Thin leads, up to 3.2 mm thick, run beside a stage's motor to the connector housing behind it. They need a cover that comes off with a hex key. Three a gantry, 300 a year; only hands touch it.

x runs back from the housing's front, y and z are from the motor's axis, and the leads lie on the −y side (mm):
- Motor plate's face at x −52.5, end cap's face at x 39.
- Motor: 42 square, ending at x −4.5. Its corners are clipped by 4 on the two end bells and by 5 on the 30 mm stack between them. Its lead outlet stands out to y −25, at x −13 to −5.5 and z 4.5 to 12.5.
- Housing and its front plate, x −4.5 to 39: let in on this side to y −28.3, z 19 and z −18.6, flat from y −9.6 outward. Further in, a 4.2 mm radius rises, by less than 0.05 mm as far as y −9.
- M2.5 threads in the housing's top at (x, y) = (9.5, −18) and (31, −18).
- The end cap's outline, to be met flush: y −30.5, z ±21, corners clipped by 4 and rounded to 4.

The outline has two clipped corners, so the cover is one strip of 2 mm 5052-H32, laser-cut and bent four times by 45°. The bends are 2 mm inside and 4 mm outside, flush with the end cap.

It is 91 mm long, 0.25 mm short of its neighbour at each end. Its top flange rests on the housing at z 19. Below there is 0.4 mm of play, so an uneven bend cannot lift it off that seat. Two countersunk M2.5 screws on top are then enough. Their heads are 5.6 mm across and leave 0.65 mm of straight hole in the sheet.

Over the housing the flanges reach in to y −9. Beside the motor they are cut back to y −19.5, where they lap its clipped corners by 1.5 mm and leave only 0.35 mm open at the end bells and 1.1 mm along the stack. Between motor and cover 7.5 mm stays free for the leads, and 3.5 mm at the motor's lead outlet.

CAD program (OpenSCAD, mm):

```openscad
// Side cover. A channel of sheet over the leads; x = 0 is the housing's front.

$fn = 96;
eps = 0.01;

SCREW_D = 2.5;
CLEAR = 2.9;
SUNK_HEAD = 2.24;  // ISO 10642: head over thread diameter
MOTOR_W = 42;
FRONT_BELL = 8.5;
STACK = 30;
REAR_BELL = 9.5;
MOTOR_L = FRONT_BELL + STACK + REAR_BELL;
MOTOR_PLATE_T = 5;
HOUSING_W = 61;
HOUSING_CLIP = 4;
COVER_T = 2;
REAR_PLATE_T = 4.5;
HOUSING_L = 39;
REAR_PLATE_X = MOTOR_PLATE_T + MOTOR_L;
HOUSING_X = REAR_PLATE_X + REAR_PLATE_T;
END_CAP_X = HOUSING_X + HOUSING_L;
COVER_EDGE = -9;
COVER_NECK = -19.5;
COVER_END_GAP = 0.25;
COVER_SCREWS = [[9.5, -18], [31, -18]];  // x from the housing's front

start = MOTOR_PLATE_T + COVER_END_GAP - HOUSING_X;
length = END_CAP_X - MOTOR_PLATE_T - 2 * COVER_END_GAP;

// The housing's outline, or the one that lies inset within it.
module shell(inset = 0) {
    y = HOUSING_W / 2;
    z = MOTOR_W / 2;
    clip = HOUSING_CLIP;
    offset(r = 2 * COVER_T - inset)
        offset(delta = -2 * COVER_T)
            polygon([
                [y - clip, -z], [y, clip - z], [y, z - clip], [y - clip, z],
                [clip - y, z], [-y, z - clip], [-y, clip - z], [clip - y, -z]
            ]);
}

// The channel's section, open towards the housing's middle.
module section() {
    difference() {
        shell();
        shell(COVER_T);
        translate([COVER_EDGE, -MOTOR_W])
            square([HOUSING_W, 2 * MOTOR_W]);
    }
}

// A clearance hole with a cone of 90 degrees, from the face at z = 0 down.
module sunk_hole() {
    head_r = SUNK_HEAD * SCREW_D / 2;
    translate([0, 0, -COVER_T - eps])
        cylinder(d = CLEAR, h = COVER_T + 2 * eps);
    translate([0, 0, -COVER_T])
        cylinder(r1 = head_r - COVER_T, r2 = head_r + eps, h = COVER_T + eps);
}

difference() {
    translate([start, 0, 0])
        rotate([90, 0, 90])
            linear_extrude(length)
                section();

    // neck behind the housing
    translate([-REAR_PLATE_T + COVER_END_GAP - length, COVER_NECK, -MOTOR_W / 2 - eps])
        cube([length, HOUSING_W, MOTOR_W + 2 * eps]);

    for (p = COVER_SCREWS)
        translate([p[0], p[1], MOTOR_W / 2])
            sunk_hole();
}
```
